An absolute encoder's magnetic ring has to be carried by a thin stainless tube that turns with a robot joint's output, at up to 30 rpm. Heights are from the top of a fixed plate. The tube is 16.98 mm outside and 14 mm inside and ends at 6.5; a ball bearing round it reaches up to 0.8, and a circuit board lies at 11. The ring, 28 mm bore, 44 mm outside and 3 mm thick, must run 0.5 mm above a read head whose top is at 3, with no adjustment at assembly. Wires leave through the tube. The housing can warm by 60 K, and 18,000 joints are built a year.

The air gap must come from the parts alone. A lip 1 mm thick at the hub's top therefore stops on the tube's end at 6.5, and a 30 mm collar level with it stops the ring's upper face. Glued to its seat against that collar, the ring lies from 3.5 to 6.5, which is the 0.5 mm gap.

The hub is pressed on over 5.2 mm of tube with 0.02 mm of interference on the radius. Aluminium grows more than stainless steel, but over 60 K that costs only 6.5 × 10⁻⁶ × 8.5 × 60 = 0.003 mm of it. Aluminium also leaves the ring's magnetic field alone.

The lower end stops 0.5 mm above the bearing. The lip's 14 mm bore matches the tube's, so the wires meet no step. Bore and ring seat are turned in one chucking, so that the ring runs true.

CAD program (build123d, mm):

```python
"""Large encoder hub. The top of the fixed plate, from which the brief's heights count, is at z = 25."""

from math import acos, copysign, hypot, sqrt, tan
from build123d import *

SLIP = 0.015
RING_PLAY = 0.01
NUT = {5: (8, 4.7), 6: (10, 5.2)}  # ISO 4032: across flats, height
PLATE_T, BOARD_T, HEAD_T, AIR_GAP = 2, 1.6, 3, 0.5
KEY_SLOT_DEPTH = 5
TUBE_PRESS, TUBE_LIP = 0.02, 1  # output flange and encoder hub on the cable tube: interference on the radius, and the lip that each stops on
TAIL_FLANGE_T = 0.8
STROKE = 3
GUARD_GAP = 1


def stacked(s):
    """Works a joint's levels out from its sizes. The origin is where joint axis (z, toward the cap) and side port (x) cross."""
    s.deck = s.floor + s.floor_t
    s.race_z = s.floor - s.hat_t - s.race_w
    s.spline_top = s.spline_z + s.spline_w
    s.front_z = s.spline_z - 1 - s.bearing_w
    s.front_seal_z = s.front_z - s.preload_gap - s.seal_w
    s.rear_z = s.floor + 0.5
    s.rear_seal_z = s.rear_z + s.bearing_w + 0.5
    s.boss_top = s.rear_seal_z + s.seal_w + 1.2
    s.stator_top = s.stator_z + s.stack
    s.hub_z = s.stator_z - 0.5
    s.shaft_z, s.shaft_top = s.front_seal_z + 0.5, s.key_z + KEY_SLOT_DEPTH / 2
    s.spring_z = s.star_z - s.washer_t - s.spring_gap
    s.clip_z = s.star_z + s.star_t + s.washer_t
    s.pin_top = s.star_z + STROKE - 1
    s.pin_z = s.pin_top - s.pin_length
    s.plate_top = s.plate_z + PLATE_T
    s.nose_z = s.plate_z - NUT[s.coil_nose][1] - 0.8
    s.hub_top = s.plate_z - HEAD_T - AIR_GAP
    s.code_z = s.plate_top + HEAD_T + AIR_GAP
    s.board_z = s.plate_top + s.standoff
    s.board_top = s.board_z + BOARD_T
    s.tube_z, s.tube_top = s.flange_hub + TUBE_LIP, s.code_z + s.code_t
    s.tube_seat = s.tube_r - RING_PLAY - TUBE_PRESS
    s.tail_top = s.plate_top + TAIL_FLANGE_T
    s.guard_r, s.guards = s.star_tip + GUARD_GAP, {0: s.ring_top + 0.5, 270: s.star_z - 0.2}  # angle: lower edge
    s.wire_pitch = s.wire_d + 0.2
    s.out_seat = s.spline_top + s.out_grip - s.out_length
    s.notch_r = s.riser_r - 3.5
    return s


@stacked
class LARGE:
    name, torque, rated = "Large", 150, 120
    r, mouth, port, pitch, crotch, blend = 58, -65, 59, 137.8, (0.8, 0.8), 26
    rim, slope, crown, tilt, dome, bead_h, pads = 38, 22.5, 69, 10, 600, 5, ()
    post_r, posts = 49, {45: 25, 135: 15, 225: 15, 315: 25}  # cap screws: angle, length of the top standoff
    band_t, band_w = 1.5, 13.5
    port_face, port_bore, spoke_top, eye_r, port_wall = 65, 40.5, 60, 13, 2.4
    spokes = (30, 90, 150, 210, 270, 330)
    floor, floor_t, boss_r, ring_top, plate_z, plate_dowels = -30, 6, 21.5, 3, 23, (67.5, 247.5)
    gear_r, hat_t, race_w, race_r, race_bore = 55, 3, 21, 45, 34  # size 25 strain wave gear
    spline_z, spline_w, spline_r, spline_pilot, tooth_r = -58, 9, 42.5, 3, 31.5
    screw, screws, gear_circle, gear_length, out_circle, out_length, out_grip = 4, 12, 51, 30, 37.5, 25, 7
    flange_face, flange_hub, flange_r = -72.8, -81.8, 45.5
    bearing, journal_r, inner_r, bearing_r, bearing_w, seal_r, seal_w = "6805", 12.5, 14.4, 18.5, 7, 16, 4
    preload_strip, preload_gap, preload_free = 0.5, 2.3, 4  # 170 N on the input bearings, against the gear's thrust of 120 N at peak torque
    shaft_bore, cam_r, collar_r, press, tube_r, tube_bore = 10.25, 13.5, 14.25, 0.025, 8.5, 7
    key_z, key_length, tail, tail_inner, tail_r = 1.5, 10, "F6703", 9.6, 11.5
    stator_r, stator_bore, stator_z, stack, turns, rotor_bore = 42.5, 26, -15.5, 20, 5, 21
    star_z, star_t, star_bore, star_ring, star_tip, arm_root, arm_tip, arm_blend = 10.5, 1.5, 15, 21, 45, 13, 3.5, 16  # 18 g, 0.6 J at full speed
    washer_t, clip_t, clip_w, clip_groove = 1, 1.5, 3.5, 14.3  # DIN 471 30
    # Bronze on steel, dry, at friction 0.15 to 0.3: the star slips at 130 to 260 Nm at the joint; the loaded arm asks 113, and the gear bears 369 for a moment.
    spring_t, spring_gap, spring_free = 0.6, 0.9, 1.55  # disc spring, 240 N on the flat of its curve
    brake_r, brake_angle, guide_w, pin_d, pin_head, pin_length, coil_r, coil_h, coil_nose = 47.5, 165, 10.5, 6, 5.5, 23, 5.5, 18, 6
    code_bore, code_r, code_t, head_r, head_w = 14, 22, 3, 32, 18
    standoff, disc_r, riser_r, wire_d, phase_d, phase_arch = 11, 53, 50.3, 2.4, 2, 13


def contour(corners):
    """Corners (u, v), (u, v, chamfer) or (u, v, 0, radius) of a closed outline, as (u, v, radius of the arc that ends there; + turns left)."""
    points = []
    for before, corner, after in zip(corners[-1:] + corners, corners, corners[1:] + corners):
        u, v, cut, radius = (*corner, 0, 0)[:4]
        if not (cut or radius):
            points.append((u, v, 0))
            continue
        a, b = ([w / hypot(p[0] - u, p[1] - v) for w in (p[0] - u, p[1] - v)] for p in (before, after))
        cut = cut or radius / tan(acos(a[0] * b[0] + a[1] * b[1]) / 2)
        points += [(u + a[0] * cut, v + a[1] * cut, 0), (u + b[0] * cut, v + b[1] * cut, copysign(radius, a[1] * b[0] - a[0] * b[1]))]
    return points


def section(corners, plane=Plane.XY):
    points, edges = contour(corners), []
    for (u0, v0, _), (u1, v1, radius) in zip(points[-1:] + points, points):
        a, b = Vector(u0, v0), Vector(u1, v1)
        if radius:
            sag = copysign(abs(radius) - sqrt(radius ** 2 - (b - a).length ** 2 / 4), radius)
            edges.append(Edge.make_three_point_arc(a, (a + b) / 2 + Vector(v1 - v0, u0 - u1).normalized() * sag, b))
        else:
            edges.append(Edge.make_line(a, b))
    return plane * Face(Wire(edges))


def spun(profile):
    """The solid that a profile of (r, z) corners sweeps about z."""
    return Solid.revolve(section(profile, Plane.XZ), 360, Axis.Z)


def turned(profile, at=Pos(), mode=Mode.ADD):
    add(at * spun(profile), mode=mode)


def encoder_hub_profile(s):
    """It is pressed onto the cable tube just above the tail bearing, until its lip meets the tube's end, which sets the air gap."""
    seat, low, top = s.code_bore - SLIP, s.tail_top + 0.5, s.tube_top + TUBE_LIP
    return [(s.tube_seat, low, 0.3), (seat, low, 0.3), (seat, s.tube_top), (s.code_bore + 1, s.tube_top), (s.code_bore + 1, top, 0.3),
            (s.tube_bore, top, 0.3), (s.tube_bore, s.tube_top), (s.tube_seat, s.tube_top)]


s = LARGE
profile = encoder_hub_profile(s)

with BuildPart() as piece:
    turned(profile)

result = piece.part
```
